A small robot takes its power, its stop switch and its USB connection through the back of a hollow column. This part closes the opening there and carries all three. Measure x from the column's centreline and z up from its foot.

- Opening: 42 wide, 84 high, centred at z 66, its top corners cut off by 18 mm at 45 degrees, in a wall 2.4 mm thick. The face around it is 71 wide.
- M3 threads in the column: x ±29.5, z 28 and 104.
- Power jack: M12 neck with two flats 10.8 apart, held by a nut 14 across flats.
- Rocker switch: round body of 19.8, with a key 2 wide that reaches 10.6 from its centre. Its barbs catch 2.4 mm behind its flange.
- USB socket: nose 11 x 8, with M3 threads 18 apart, fitted from behind.
- All three are wired on the bench and must come off together for service.
- Plugs are pushed and pulled by hand. One is needed a year.

The switch settles the thickness: its barbs catch 2.4 mm behind the flange, so the plate is 2.4 mm thick. At 67 x 92 mm it overlaps the opening by 12.5 mm at the sides and 4 mm at top and bottom, and reaches the column's four threads.

A rim on the back follows the opening with 0.2 mm of play. It locates the plate before the screws go in.

The three ports stand in one column: USB at z 38, jack at 58, switch at 82. The jack's hole has two flats, so the jack can't turn while its nut is tightened. The switch's hole is 20.2 mm with a notch for its key. Two screw holes beside the USB opening hold the socket from outside.

I print it in PLA on its outer face. The holes then stand upright and stay round, and the rim grows upward without support.

CAD program (CadQuery, mm):

```python
"""Port plate. Carries jack, stop switch and USB socket, which are fitted and wired on the bench"""

import math

import cadquery as cq

PLAY = 0.2  # a side, where one print pushes into another
LEAD = 0.5  # lead-in chamfer
WALL = 2.4
M3_CLEAR = 3.4
INSERT_LEAD = 0.3
COLUMN_D = 44
CORNER_X = 29.5
HATCH_W, HATCH_H, HATCH_Z, HATCH_BEVEL = 42, 84, 66, 18  # opening in the rear foot, bevelled to print without support
PORT_W, PORT_H, PORT_R, PORT_SCREW_PITCH, PORT_RIM = 67, 92, 4, 76, 1.6  # the plate over it
USB_Z, JACK_Z, SWITCH_Z = 38, 58, 82  # rear ports
JACK_D = 12
JACK_FLATS = 10.8
SWITCH_D = 19.8
SWITCH_KEY_W, SWITCH_KEY_R = 2, 10.6
USB_EARS = 18
USB_W = 11
USB_H = 8
SIDES = (-1, 1)

PORT_SCREWS = [(a * CORNER_X, HATCH_Z + b * PORT_SCREW_PITCH / 2) for a in SIDES for b in SIDES]
USB_SCREWS = [(a * USB_EARS / 2, USB_Z) for a in SIDES]


def inside(z=0):
    """The plate's inner face, with its origin at height z."""
    return cq.Workplane("XZ", origin=(0, COLUMN_D / 2, z))


def hatch(inset):
    """A block that fills the column's hatch, WALL deep"""
    x, z = HATCH_W / 2 - inset, HATCH_H / 2 - inset
    bevel = HATCH_BEVEL - inset / 2
    return (
        inside(HATCH_Z)
        .polyline([(-x, -z), (x, -z), (x, z - bevel), (x - bevel, z), (bevel - x, z), (-x, z - bevel)])
        .close()
        .extrude(WALL)
    )


plate = (
    inside(HATCH_Z)
    .rect(PORT_W, PORT_H)
    .extrude(-WALL)
    .edges("|Y")
    .fillet(PORT_R)
    .faces(">Y")
    .edges()
    .chamfer(LEAD)
)

# rim that locates it in the hatch
rim = hatch(PLAY).faces("<Y").edges().chamfer(LEAD).cut(hatch(PLAY + PORT_RIM))
plate = plate.union(rim)

# the flats keep the jack from turning under its nut
jack_r = JACK_D / 2 + PLAY
flat_x = JACK_FLATS / 2 + PLAY
flat_z = math.sqrt(jack_r**2 - flat_x**2)
jack = (
    inside(JACK_Z)
    .moveTo(-flat_x, flat_z)
    .threePointArc((0, jack_r), (flat_x, flat_z))
    .lineTo(flat_x, -flat_z)
    .threePointArc((0, -jack_r), (-flat_x, -flat_z))
    .close()
    .extrude(-WALL)
)

usb = inside(USB_Z).rect(USB_W + 2 * PLAY, USB_H + 2 * PLAY).extrude(-WALL).edges("|Y").fillet(1)

switch_r = SWITCH_D / 2 + PLAY
key_x = SWITCH_KEY_W / 2 + PLAY
key_z = math.sqrt(switch_r**2 - key_x**2)
switch = (
    inside(SWITCH_Z)
    .moveTo(-key_x, -key_z)
    .threePointArc((0, switch_r), (key_x, -key_z))
    .lineTo(key_x, -SWITCH_KEY_R - PLAY)
    .lineTo(-key_x, -SWITCH_KEY_R - PLAY)
    .close()
    .extrude(-WALL)
)

plate = plate.cut(jack).cut(usb).cut(switch)
mouths = [edge for wire in plate.faces(">Y").val().innerWires() for edge in wire.Edges()]
plate = plate.newObject(mouths).chamfer(INSERT_LEAD)

screws = inside().pushPoints(USB_SCREWS + PORT_SCREWS).circle(M3_CLEAR / 2).extrude(-WALL)
result = plate.cut(screws)
```
